This is the cross member at each end of a milling machine's floor frame. It carries an end wall and two levelling feet. Measure from its middle, at the wall's inner face and the frame's underside.

- The frame is 1,032 mm wide outside. At both ends the piece meets a long rail at a right angle, joined for good; the rails will use whatever section this piece settles.
- Wall: four M10 bolts, 296 and 403 mm to each side, 64 mm up.
- Feet: M20 stems 430 mm to each side, 45 mm in from the wall. Each screws through a separate threaded pad, 60 mm wide and 20 mm thick, that stands on this piece, reaches up to its wall side and is welded to both faces, since the foot's thrust lifts it.
- Load: 3.4 kN a foot, or 6.8 kN when an uneven floor leaves the machine on two.
- Workshop floor with damp oak chips.
- 20 a year.

The piece needs an upright face for the wall and a level one for the feet, which is what an angle section gives. I saw it from 90 x 90 x 8 mild steel angle, drill it and paint it after welding.

The 90 mm level leg puts the foot in its middle, at 45 mm. The upright leg leaves 26 mm of steel above the bolt line at 64 mm. Both ends are mitred at 45 degrees, so that rails of the same angle close the corners with both faces flush.

The wall bolts get 11 mm holes. The foot stands outside both bolts on its side. If these two alone take its 6.8 kN, the outer one sees 6.8 x 134/107 = 8.5 kN of shear, which an M10 bolt of class 8.8 carries. The foot holes are 22 mm, so that the M20 stems pass freely and only the pads' threads guide them.

Rolled angle of this size has a root radius of 11 mm inside its corner, which the program draws. A square-edged pad would ride up on it, or lie flat and stop 11 mm short of the upright leg. I therefore ask the pad's designer for a 12 mm chamfer at 45 degrees along its lower edge on the wall side. That clears the radius by 1 mm on each face, and leaves 8 mm of the pad's 20 mm thickness against the upright leg.

CAD program (OpenSCAD, mm):

```openscad
// Base end.

$fn = 96;
eps = 0.01;

clear_10 = 11;

base_w = 1032;
base_leg = 90;
base_t = 8;
base_root = 11;
base_bolts = [for (x = concat(pair(806), pair(592))) [x, 64]];

foot_stem = 20;
foot_at = [for (x = pair(860)) [x, 45]];

function pair(distance, middle = 0) = [middle - distance / 2, middle + distance / 2];

// An equal angle along x, with its heel on the axis; root is the rolled radius inside its corner.
module angle(l, leg, t, root) {
    intersection() {
        rotate([90, 0, 90])
            linear_extrude(l + 2 * eps, center = true)
                offset(r = -root) offset(delta = root)
                    polygon([[0, 0], [leg, 0], [leg, t], [t, t], [t, leg], [0, leg]]);

        // mitred ends
        translate([0, 0, -eps])
            linear_extrude(leg + 2 * eps)
                polygon([
                    [-l / 2 - eps, -eps],
                    [l / 2 + eps, -eps],
                    [l / 2 - leg - eps, leg + eps],
                    [leg - l / 2 + eps, leg + eps]
                ]);
    }
}

difference() {
    angle(base_w, base_leg, base_t, base_root);  // the foot pads need a 12 chamfer to clear the root

    for (p = base_bolts)
        translate([p[0], -eps, p[1]])
            rotate([-90, 0, 0])
                cylinder(d = clear_10, h = base_t + 2 * eps);

    for (p = foot_at)
        translate([p[0], p[1], -eps])
            cylinder(d = foot_stem + 2, h = base_t + 2 * eps);
}
```
